Design the plate that carries a robot's cantilever beam on its swivel bearing. Datum: the swivel axis and the bearing's output face; the beam points to -x, and +y is to the rear.

- Output face: 76 mm across, 26 mm centre bore, ten M8 threads on a 57 mm circle. Around it, fixed screw heads stand 1 mm above the face.
- Beam: underside 18 mm up, from x = -56 outward, y = -48 to 0. On its centre line it has M8 threads every 20 mm from x = -86 to -186, and 6 mm dowels at x = -69 and -203.
- An upright plate at x = 48 is held by two M6 screws at y = -35 and 21, 10 mm up.
- A stop wedge hangs below, along a line 155° from +x towards +y: two M8 at 95 mm radius, 20 mm apart, and a 10 mm dowel at 76 mm.

Loads are 260 Nm of bending, and 7 kN on the wedge at a hard stop. 300 a year.

A 16 mm plate with a raised hub fills the 18 mm between bearing and beam. The hub is 76 mm across and 2 mm high, so the turning plate passes 1 mm above the fixed screw heads. A 25.98 mm spigot centres it in the bearing.

I mill it from 6061 plate. Hub, spigot, dowel holes and screw circle are cut in one set-up, so the beam points true to the axis.

A tongue runs out to x = -214 under the beam and takes six M8 screws from below, with both dowels inside its length. Beside the bearing the plate is about 87 mm wide. There 260 Nm gives 260,000 / (87 x 16² / 6) = 70 MPa, which 6061-T6 carries easily.

A lobe spreads out over the stop wedge, whose dowel fixes its place. All M8 heads are sunk 8 mm. The edge at x = 48 has two M6 threads for the upright plate.

The model, in CadQuery:

```python
"""Swivel plate. z = 0 is its underside round the hub, 2 mm above the bearing's output face."""

from math import cos, radians, sin
import cadquery as cq

DOWN = (0, 0, -1)
SWIVEL = 130
SWIVEL_OVERRUN = 2
PITCH = {3: 0.5, 4: 0.7, 5: 0.8, 6: 1, 8: 1.25, 10: 1.5, 12: 1.75}
CORE = {3: 2.5, 4: 3.3, 5: 4.2, 6: 5, 8: 6.8, 10: 8.5}
CLEAR = {3: 3.4, 4: 4.5, 5: 5.5, 6: 6.6, 8: 9, 10: 11, 12: 13.5}
SINK = {4: 8, 5: 9.5, 6: 11, 8: 14.5}
LEAD_IN = 0.5
DOWEL_GRIP = 0.02
OUTPUT_D, OUTPUT_PCD, OUTPUT_SCREWS, OUTPUT_PILOT = 76, 57, 10, 26
SWIVEL_T, SWIVEL_HUB, SWIVEL_TONGUE, SWIVEL_BACK = 16, 2, 214, 40
STRIKE_Y = 18
LUG_ANGLE, LUG_WEDGE = 90 + SWIVEL / 2, 90 - SWIVEL / 2 - SWIVEL_OVERRUN
LUG_OUT = 106
LUG_DOWEL_R = 76
LUG_SCREW_R = 95
LUG_SCREWS = 20
BEAM_D = 48
PLATE_BACK = 30
REAR_X = 48


def pair(span, middle=0):
    return middle - span / 2, middle + span / 2


LUG_HOLES = [(LUG_SCREW_R, y) for y in pair(LUG_SCREWS)]
TONGUE_HOLES = [(-86 - 20 * k, BEAM_D / 2) for k in range(6)]
TONGUE_DOWELS = [(x, -BEAM_D / 2) for x in (-69, -203)]
REAR_FOOT_HOLES = [(y, 0) for y in pair(56, -7)]


def seat(places, d):
    """A reamed or bored hole with its lead-in."""
    return places.cskHole(d, d + 2 * LEAD_IN, 90)


def cleared(places, m, sunk):
    return places.cboreHole(CLEAR[m], SINK[m], sunk)


def tapped(places, m, depth):
    """A blind thread, drilled three pitches deeper."""
    return places.cboreHole(CORE[m], m, depth, depth + 3 * PITCH[m])


def make_swivel_plate():
    front, spigot, tip = 1 - BEAM_D, OUTPUT_PILOT - 0.02, -SWIVEL_HUB - 3
    angle, wedge = radians(LUG_ANGLE), radians(LUG_WEDGE)
    lug_side = (LUG_OUT * sin(wedge) - STRIKE_Y) / cos(wedge)
    lobe = [
        (LUG_OUT * cos(angle) + lug_side * sin(angle), LUG_OUT * sin(angle) - lug_side * cos(angle)),
        (LUG_OUT / cos(angle), 0),
    ]
    corners = [
        (-SWIVEL_TONGUE, front),
        (REAR_X, front),
        (REAR_X, PLATE_BACK),
        (20, SWIVEL_BACK),
        (-40, SWIVEL_BACK),
        *lobe,
        (-SWIVEL_TONGUE, 0),
    ]
    profile = [
        (0, 0),
        (0, tip),
        (spigot / 2 - LEAD_IN, tip),
        (spigot / 2, tip + LEAD_IN),
        (spigot / 2, -SWIVEL_HUB),
        (OUTPUT_D / 2, -SWIVEL_HUB),
        (OUTPUT_D / 2, 0),
    ]
    hub = cq.Workplane("XZ").polyline(profile).close().revolve(360, (0, 0, 0), (0, 1, 0))
    part = cq.Workplane("XY").polyline(corners).close().extrude(SWIVEL_T).edges("|Z").fillet(7).union(hub)

    top = cq.Workplane("XY", origin=(0, 0, SWIVEL_T))
    underside = cq.Workplane(cq.Plane(origin=(0, 0, 0), xDir=(1, 0, 0), normal=DOWN))
    rear = cq.Workplane("YZ", origin=(REAR_X, 0, SWIVEL_T / 2))

    part = cleared(part.copyWorkplane(top).polarArray(OUTPUT_PCD / 2, 90, 360, OUTPUT_SCREWS), 8, 8)
    part = cleared(part.copyWorkplane(top).transformed(rotate=(0, 0, LUG_ANGLE)).pushPoints(LUG_HOLES), 8, 8)
    part = cleared(part.copyWorkplane(underside).pushPoints(TONGUE_HOLES), 8, 8)
    part = seat(part.copyWorkplane(top).pushPoints(TONGUE_DOWELS), 6 - DOWEL_GRIP)
    lug_dowel = (LUG_DOWEL_R * cos(angle), -LUG_DOWEL_R * sin(angle))
    part = seat(part.copyWorkplane(underside).pushPoints([lug_dowel]), 10 - DOWEL_GRIP)
    return tapped(part.copyWorkplane(rear).pushPoints(REAR_FOOT_HOLES), 6, 14)


result = make_swivel_plate()
```
